A 40 mm cable conduit runs level along the outside of a robot's turret, just before it bows across to the moving arm. Something must hold it there at two saddles, 94 mm apart, with its middle 62 mm above a flat seat on the turret. Each saddle has two M4 screws, 62 mm apart, one above and one below the conduit. The seat offers two M6 threads 36 mm apart, on a line 4 mm inside the conduit's middle, and the first saddle stands 16 mm to one side of their middle, the second 78 mm to the other. The turret's rim beside the seat is level with it. Allow 100 N of sideways push from the conduit as the arm swings, in dust and splashed water. The firm builds 300 robots a year, with one of these on each.

The seat is short and the run is long, so the part is an angle whose upright is wider than its foot. It is laser-cut from 4 mm S355 and bent once, with a 5 mm inside radius, then powder-coated.

The foot is 70 × 32 mm. The upright is 140 mm wide and reaches 65 mm past the foot on one side to carry the second saddle. Beyond the foot it starts 15 mm above the seat, which clears the turret's rim and keeps the bend as short as the foot. It ends 11 mm above the upper screws.

A push of 100 N at 62 mm bends the foot's line with 6,200 N mm, or 6,200/(70 × 4²/6) = 33 MPa. At the second saddle, 78 mm from the foot's middle, it also twists the upright with 7,800 N mm, or 3 × 7,800/(70 × 4²) = 21 MPa. Together that is √(33² + 3 × 21²) = 49 MPa, a seventh of S355's yield point, which leaves room for the peak at the foot's corner. The saddle screws thread straight into the sheet: 4 mm is over five turns of M4, so no nuts are needed behind the plate.

The part in CadQuery (millimetres):

```python
"""Side bracket."""

import cadquery as cq

CLEARANCE = {3: 3.4, 4: 4.5, 5: 5.5, 6: 6.6, 8: 9, 10: 11, 12: 13.5, 16: 17.5}


def pair(pitch, x=0, y=0):
    return (x - pitch / 2, y), (x + pitch / 2, y)


DISH_RIM = 389
SHEET = 4
SADDLE_HOLES = 62
SADDLE_SCREW = 4
RUN_HEIGHT = 451  # height on the robot
SIDE_BRACKET_FOOT, SIDE_BRACKET_PLATE = (70, 32), (-100, 40, 15, 104)  # width and length; from, to, lower and upper edge
SIDE_SADDLES = (16, -78)

(left, right, low, high), half = SIDE_BRACKET_PLATE, SIDE_BRACKET_FOOT[0] / 2
tapped = [(x, z) for x in SIDE_SADDLES for z, _ in pair(SADDLE_HOLES, RUN_HEIGHT - DISH_RIM)]

t = SHEET
radius = 1.25 * t
bend = radius + t

# the foot lies on z = 0 toward +y, the upright stands on y = 0
foot = (
    cq.Workplane("YZ")
    .moveTo(SIDE_BRACKET_FOOT[1], 0)
    .lineTo(bend, 0)
    .tangentArcPoint((0, bend), relative=False)
    .lineTo(0, low)
    .lineTo(t, low)
    .lineTo(t, bend)
    .tangentArcPoint((bend, t), relative=False)
    .lineTo(SIDE_BRACKET_FOOT[1], t)
    .close()
    .extrude(half, both=True)
    .edges("|Z and >Y")
    .fillet(4)
)

upright = (
    cq.Workplane("XY")
    .box(right - left, t, high - low, centered=False)
    .translate((left, 0, low))
    .edges("|Y and <X")
    .fillet(8)
    .edges("|Y and >X and >Z")
    .fillet(5)
)

part = (
    foot.union(upright)
    .edges(cq.selectors.NearestToPointSelector((-half, t / 2, low)))
    .fillet(2)
)

clearances = cq.Workplane("XY").pushPoints(pair(36, 0, 20)).circle(CLEARANCE[6] / 2).extrude(t)
threads = cq.Workplane("XZ").pushPoints(tapped).circle(SADDLE_SCREW / 2).extrude(-t)

result = part.cut(clearances).cut(threads)
```
